A camera head is tilted by an upright screw that meshes with a bronze wheel of 38 teeth, module 0.7, 7 mm wide, at 19 mm centres, and that must hold the load when the motor is off. Heights count from the top face of the spindle around it: the wheel's axis is at +13, a 6 mm plain bush runs from -7 to its flange's top at +1, a 6 mm ball bearing from -74 to -69, and below it a coupling, which bears on that bearing's inner ring, takes a 2 mm cross pin at -81; the motor's shaft ends at -87. The wheel delivers up to 4 N m, two plates stand 16 mm apart beside the mesh, grease keeps friction near 0.12, and ten are needed a year.

Holding without power calls for a small lead angle. The centres leave 38 - 26.6 = 11.4 mm of pitch diameter, and a single start then gives atan(0.7 / 11.4) = 3.5 degrees, well under the friction angle of 6.8.

Thread and shaft are one piece of 303 stainless, turned with tailstock support because the 6 mm journal is almost 88 mm long. The thread's 12.8 mm outside fits between the plates. It is 14 mm long, and 2 mm chamfers to below the root remove the feather edges, leaving 10 mm of full thread.

At 4 N m the thrust is 4 / 0.0133 = 300 N. Upward, the cross pin carries it in double shear at 300 / (2 x 3.14) = 48 MPa; downward, the shoulder above the journal rests on the bush's flange. The journal just above the bush sees about 150 MPa in bending, which is acceptable for a load that occurs only at the limit.

CAD program (build123d, mm):

```python
"""Worm, upright along z; the spindle's top face, from which the brief counts heights, lies at z = 39."""

import math
from build123d import *

EDGE = 0.3  # break of turned and cut edges, and lead-in of bores
PIN_FIT = 0.02  # interference of pressed pins
BUSH_FLANGE = 1
NECK_TOP = 39
WORM_END = -47.5
WORM_PIN_D, WORM_PIN_Z = 2, -42  # this pin takes the worm's thrust through the coupling to the ball bearing
WORM_MODULE = 0.7
WORM_D = 11.4
WORM_Z = (45, 59)
WORM_BACKLASH = 0.08
WORM_NECK, WORM_TIP = 8.8, WORM_D + 2 * WORM_MODULE
WORM_CHAMFER = (WORM_TIP - WORM_NECK) / 2  # 45 degrees to below the root, so that the thread runs out blunt at both ends
WORM_LEAD = math.pi * WORM_MODULE
TILT_Z = 52


def stepped(start, *steps, edge=EDGE):
    """Steps (diameter, end) from start, with their outer corners broken; (first, last) in place of a diameter is a cone."""
    steps = [(*(d if isinstance(d, tuple) else (d, d)), end) for d, end in steps]
    points = []
    for k, (first, last, end) in enumerate(steps):
        before, after = steps[k - 1][1] if k else -999, steps[k + 1][0] if k + 1 < len(steps) else -999
        lead, tail = (min(edge, (d - other) / 2) if d > other and first == last else 0 for d, other in ((first, before), (last, after)))
        rise, fall = (0.6 if 0 < step < min(edge, 0.1) else step for step in (lead, tail))  # the smallest steps lead in by a taper
        points += [(first / 2 - lead, start), (first / 2, start + rise), (last / 2, end - fall), (last / 2 - tail, end)]
        start = end
    points = [(round(r, 4), round(z, 4)) for r, z in points]
    return [p for p, q in zip(points, [None] + points) if p != q]


WORM = stepped(WORM_END, (5.99, NECK_TOP + BUSH_FLANGE + 0.1), (WORM_NECK, WORM_Z[0]), ((WORM_NECK, WORM_TIP), WORM_Z[0] + WORM_CHAMFER), (WORM_TIP, WORM_Z[1] - WORM_CHAMFER),
               ((WORM_TIP, WORM_NECK), WORM_Z[1]), (WORM_NECK, WORM_Z[1] + 1.5))


def frame(origin, z, x=None):
    return Location(Plane(origin, x_dir=x, z_dir=z))


def radial(angle, r, z):
    """On a round face, pointing outward."""
    return Rot(0, 0, angle) * frame((r, 0, z), (1, 0, 0), (0, 1, 0))


def section(outside, bore=None):
    """Half the section of a turned piece."""
    with BuildSketch(Plane.XZ) as half:
        Polygon(*outside, *reversed(bore or [(0, outside[0][1]), (0, outside[-1][1])]), align=None)
    return half.sketch


def outline(plane, points, radius=0):
    with BuildSketch(plane) as shape:
        Polygon(*points, align=None)
        if radius:
            fillet(shape.vertices(), radius)
    return shape.sketch


def through(d, places, reach=12):
    with Locations(*places):
        Cylinder(d / 2, 2 * reach, mode=Mode.SUBTRACT)


WORM_ROOT = WORM_D / 2 - 1.2 * WORM_MODULE
WORM_GAP = WORM_LEAD / 2 + WORM_BACKLASH - 2.4 * WORM_MODULE * math.tan(math.radians(20))  # width of the groove's floor

flank, first = 2 * math.tan(math.radians(20)), TILT_Z - 4 * WORM_LEAD
groove = [(WORM_ROOT, first - WORM_GAP / 2), (WORM_ROOT + 2, first - WORM_GAP / 2 - flank), (WORM_ROOT + 2, first + WORM_GAP / 2 + flank), (WORM_ROOT, first + WORM_GAP / 2)]
with BuildPart() as turn:
    sweep(outline(Plane.XZ, groove), Edge.make_helix(WORM_LEAD, WORM_LEAD, WORM_D / 2, (0, 0, first)), is_frenet=True)
with BuildPart() as worm:
    revolve(section(WORM), Axis.Z)
    for k in range(8):
        add(Pos(0, 0, k * WORM_LEAD) * turn.part, mode=Mode.SUBTRACT)
    through(WORM_PIN_D - PIN_FIT, [radial(0, 0, WORM_PIN_Z)])

result = worm.part
```
